- The lift gearbox of a load-carrying robot has an overhung pinion. This piece supports the pinion's free end from the wall that holds the gearbox.
- Datum: the pinion's axis and the wall's inner face. x points away from the driven gear, z up.
- Needle bearing: 47 outside, 12 wide, pressed in, 29 to 41 mm from the wall.
- Pinion: 55 mm over its teeth, 1 to 28 mm from the wall. It meshes toward −x with a gear 95 mm over the teeth, 70 mm away.
- Wall: M8 threads at x 39, z ±30; 8 mm dowels at (39, 0) and (0, 39).
- Load at the bearing: 4 kN, 7 kN at peak.
- Free room: 44 mm from the wall, but 49 mm round the bolts for their heads, x up to 55, z −51 to +70.
- 200 a year.

The bearing has to stay in line with a gearbox that is centred elsewhere, so seat, foot and dowel holes must be cut in one set-up. That points to one solid piece, milled from S355 plate, 41 mm deep.

A pocket 29 mm deep makes room for the pinion, with a 30 mm radius round its 27.5 mm teeth. It is open toward the gear and downward. What remains is a 12 mm wall for the bearing, a column 18 wide beside the pinion and a 17 mm roof over it. The bolts and one dowel go through the column, the other dowel through the roof.

At the peak 7 kN acts 35 mm from the foot, or 245 N m. Even with the teeth's sideways share, the column alone, 18 × 87 mm, sees about 30 MPa in bending. The upright share of the load, 6.6 kN, acts 39 mm beside the column's middle and twists it with 257 N m, which adds about 31 MPa in shear. Together that is like 60 MPa in tension, against a yield of 335 MPa. The twist moves the bearing by about 0.025 mm, and less with the roof's help, so strength and stiffness are ample. The bearing's bore is drawn at 46.98 mm, the middle of 47 N7, which runs from 46.967 to 46.992 mm and is the usual press fit for a drawn-cup needle bearing in steel. A bore of 46.96 mm would be 0.007 mm too tight, and the thin cup would pass that on to the needles' play. The dowels carry the position and the bolts only clamp. Zinc plating protects it; the bearing's bore and the dowel holes are plugged meanwhile, as 8 µm of zinc would narrow each by 0.016 mm.

The model, in build123d:

```python
"""Steady. It bears the free end of the lift's pinion, which takes two thirds of the tooth force off the gearbox. Its foot lies toward +y, with the wall's face on y = 20.5; the pinion's axis runs along y through x = 205, z = 72."""

from build123d import *

MODULE = 2.5
PINION_TEETH = 20
GEAR_TEETH = 36
SHAFT_Z = 72
GEAR_PITCH = MODULE * GEAR_TEETH
SHAFT_X = 1.5 * GEAR_PITCH
LIFT_MOTOR_X = SHAFT_X + MODULE * (GEAR_TEETH + PINION_TEETH) / 2
NEEDLE_OD = 47
NEEDLE_W = 12
NEEDLE_PRESS = 0.02  # to the middle of N7
STEADY_T, STEADY_R, STEADY_TAIL, STEADY_FOOT, STEADY_TOP = 41, 30, 48, 32, 119  # depth from the wall, radius of the pocket, reach past the pinion's axis toward +x, z of the lower and the upper edge
STEADY_ARM = 39
STEADY_BOLTS = 60
STEADY_DOWEL = 8
CLEAR = {3: 3.4, 4: 4.5, 5: 5.5, 6: 6.6, 8: 9, 10: 11}
LEAD = 0.5  # lead-in chamfer
DOWN = (Align.CENTER, Align.CENTER, Align.MAX)
X, Y, Z = Vector(1, 0, 0), Vector(0, 1, 0), Vector(0, 0, 1)
SIDES = (-1, 1)  # below and above the pinion's axis


def face_at(x, y, z, out, along=None):
    """A place whose z points along out."""
    return Plane((x, y, z), along or (Z if abs(out.X) > 0.9 else X), out).location


def bore(d, depth, lead=0):
    """A hole down from each current location."""
    Cylinder(d / 2, depth, align=DOWN, mode=Mode.SUBTRACT)
    if lead:
        Cone(d / 2, d / 2 + lead, lead, align=DOWN, mode=Mode.SUBTRACT)


def rounded(corners):
    """An outline through (u, v, corner radius)."""
    with BuildSketch() as outline:
        Polygon(*[c[:2] for c in corners], align=None)
        for u, v, radius in corners:
            if radius:
                fillet(outline.vertices().sort_by_distance((u, v, 0))[0], radius)
    return outline.sketch


STEADY_BOLT_SPOTS = [(LIFT_MOTOR_X + STEADY_ARM, SHAFT_Z + s * STEADY_BOLTS / 2) for s in SIDES]
STEADY_DOWEL_SPOTS = [(LIFT_MOTOR_X + STEADY_ARM, SHAFT_Z), (LIFT_MOTOR_X, SHAFT_Z + STEADY_ARM)]


def steady_outline():
    """As x and z."""
    x0, x1 = LIFT_MOTOR_X - STEADY_R, LIFT_MOTOR_X + STEADY_TAIL
    return rounded([(x0, STEADY_FOOT, 35), (x1, STEADY_FOOT, 4), (x1, STEADY_TOP, 4), (x0, STEADY_TOP, 12)])


def steady_pocket():
    """As x and z. The pinion's room is open toward its gear and to the floor."""
    with BuildSketch() as pocket:
        with Locations((LIFT_MOTOR_X + STEADY_R, SHAFT_Z + STEADY_R)):
            RectangleRounded(4 * STEADY_R, 4 * STEADY_R, STEADY_R, align=Align.MAX)
    return pocket.sketch


foot = lambda spots: Locations(*[face_at(x, STEADY_T / 2, z, Y) for x, z in spots])
with BuildPart() as steady:
    extrude(Plane.XZ * steady_outline(), amount=STEADY_T / 2, both=True)
    extrude(Plane.XZ.offset(-STEADY_T / 2) * steady_pocket(), amount=STEADY_T - NEEDLE_W, dir=-Y, mode=Mode.SUBTRACT)
    with Locations(face_at(LIFT_MOTOR_X, -STEADY_T / 2, SHAFT_Z, -Y)):
        bore(NEEDLE_OD - NEEDLE_PRESS, NEEDLE_W, LEAD)
    with foot(STEADY_BOLT_SPOTS):
        bore(CLEAR[8], STEADY_T)
    with foot(STEADY_DOWEL_SPOTS):
        bore(STEADY_DOWEL, STEADY_T, LEAD)

result = steady.part
```
